Please design the carrier for a toy quadcopter's battery, which users slide in and out from the front without tools.

Datum: the flat underside of the frame, at the craft's centre; +y is the nose, sizes in mm. The battery is a soft pouch, 20 wide, 7 thick, 37 to 38 long, 8.8 g, its front end at y = 24.5, where its leads come out. Foam pads on the frame hold its top at -1. The last 4.5 at its front is 0.6 thinner on top.

The frame offers bosses bored 1.1 at (±15.56, 0) and 1.6 holes, 1 deep, at (±13.6, 3). Screwdriver paths at (±26, 0), (0, 34) and (0, -26), 3.1 wide, stay free. The ground is at -20.5.

A hard landing presses the battery down with 5 N; a frontal knock drives it forward with 3 N. 100,000 a year.

A pouch has no hard case, so the carrier supports its whole length: an ABS tray with 1 mm floor and walls, open at the top and front, with 0.4 mm of play a side and a bay 38.2 mm long. Moulded and parted at the top, it needs no slides.

A latch keeps the battery in. The floor ends in a tongue 12 mm wide between two slits, with a barb that is square behind and 1.8 mm high. Above the thin front end there is only 1.6 mm of room, so the battery can't ride over it. Pressing the tab down 1.8 mm at the barb takes about 3 N and strains the tongue by some 1.3%, which ABS stands. A 10 mm notch at the rear lets a thumb push the battery out.

Two ears, 1.2 mm thick, take a screw each, and two 1.4 mm pegs locate them. The tab ends at y = 30, short of the front screwdriver path. The floor's underside is 11.5 mm above the ground.

The part in CadQuery (millimetres):

```python
"""Battery holder. Heights count from the ground: the frame's underside is at z = 20.5."""

from math import radians, sqrt, tan
import cadquery as cq

DRAFT = 1
RIM_Z = 21.5  # the top of the frame's plate
CLEAR_D = 1.6
PLATE_T = 1
PLATE_Z = RIM_Z - PLATE_T
BOARD_HOLES = 22
FOAM_GAP = 1
CELL_T = 7
CELL_W = 20
CELL_L = 37
CELL_REAR = -12.5
CELL_Z, CELL_FRONT = PLATE_Z - FOAM_GAP - CELL_T, CELL_REAR + CELL_L
HOLDER_WALL, HOLDER_PLAY, BAY_L = 1, 0.4, 38.2  # the bay takes a cell up to 38 long
BARB_Y = CELL_FRONT + 0.1
BAY_REAR, HOLDER_FRONT = BARB_Y - BAY_L, BARB_Y + 1.5
THUMB_W, THUMB_DEPTH = 10, 4  # a notch at the rear, by which the cell is pushed out
EAR_T, EAR_W, EAR_REACH, EAR_X = 1.2, 9, 18.2, BOARD_HOLES / sqrt(2)
PEG_D, PEG_X, PEG_Y = 1.4, 13.6, 3
TONGUE_W, TONGUE_ROOT, TONGUE_SLIT = 12, 11, 1
BARB_H, BARB_LAND, BARB_LEAD, TAB_L = 1.8, 1, 30, 1.5  # square behind, and higher than the room over the cell; 3 N on its tab frees the cell


def slope(angle):
    return tan(radians(angle))


def flared(outline, corners, radius, height):
    """A block that widens upwards by the draft, with the chosen corners of its outline rounded."""
    foot = outline.val().fillet2D(radius, outline.vertices(corners).vals())
    mouth = foot.offset2D(height * slope(DRAFT), "intersection")[0]
    return cq.Workplane(obj=cq.Solid.makeLoft([foot, mouth.translate(cq.Vector(0, 0, height))]))


floor, rear = CELL_Z - HOLDER_WALL, BAY_REAR
tray = cq.Workplane("XY", origin=(0, (rear - HOLDER_WALL + HOLDER_FRONT) / 2, floor)).rect(
    CELL_W + 2 * (HOLDER_PLAY + HOLDER_WALL), HOLDER_FRONT - rear + HOLDER_WALL
)
holder = flared(tray, "<Y", 1 + HOLDER_WALL, PLATE_Z - floor)

ears = (
    cq.Workplane("XY", origin=(0, 0, PLATE_Z - EAR_T))
    .rect(2 * EAR_REACH, EAR_W)
    .extrude(EAR_T)
    .edges("|Z")
    .fillet(2)
)
holder = holder.union(ears)

# the bay: its mouth flares
half = CELL_W / 2 + HOLDER_PLAY
side = [(half, rear), (half, HOLDER_FRONT - 1), (half + 0.7, HOLDER_FRONT + 1)]
bay = (
    cq.Workplane("XY", origin=(0, 0, CELL_Z))
    .polyline(side + [(-x, y) for x, y in side[::-1]])
    .close()
)
holder = holder.cut(flared(bay, "<Y", 1, CELL_T + 2))

# slits beside the tongue
slits = (
    cq.Workplane("XY", origin=(0, HOLDER_FRONT, floor))
    .rarray(TONGUE_W + TONGUE_SLIT, 1, 2, 1)
    .slot2D(2 * (HOLDER_FRONT - TONGUE_ROOT), TONGUE_SLIT, 90)
    .extrude(HOLDER_WALL)
)
holder = holder.cut(slits)

# thumb notch
notch = cq.Workplane("XY", origin=(0, rear, floor)).rect(THUMB_W, 2 * THUMB_DEPTH)
holder = holder.cut(flared(notch, None, 2, PLATE_Z - floor))

# the tongue's end: a barb with a rounded crest, and the tab that draws it down
crest = CELL_Z + BARB_H
ramp = BARB_Y + BARB_LAND + BARB_H / slope(BARB_LEAD)
latch = (
    cq.Workplane("YZ")
    .polyline([
        (BARB_Y, floor),
        (ramp + TAB_L, floor),
        (ramp + TAB_L, CELL_Z),
        (ramp, CELL_Z),
        (BARB_Y + BARB_LAND, crest),
        (BARB_Y, crest),
    ])
    .close()
    .extrude(TONGUE_W / 2, both=True)
    .edges("|X and >Z")
    .fillet(0.3)
)
holder = holder.union(latch)

screw_holes = (
    cq.Workplane("XY", origin=(0, 0, PLATE_Z))
    .pushPoints([(-EAR_X, 0), (EAR_X, 0)])
    .circle(CLEAR_D / 2)
    .extrude(-EAR_T)
)
pegs = (
    cq.Workplane("XY", origin=(0, 0, PLATE_Z))
    .pushPoints([(-PEG_X, PEG_Y), (PEG_X, PEG_Y)])
    .circle(PEG_D / 2)
    .extrude(PLATE_T)
    .edges(">Z")
    .chamfer(0.25)
)

result = holder.cut(screw_holes).union(pegs)
```
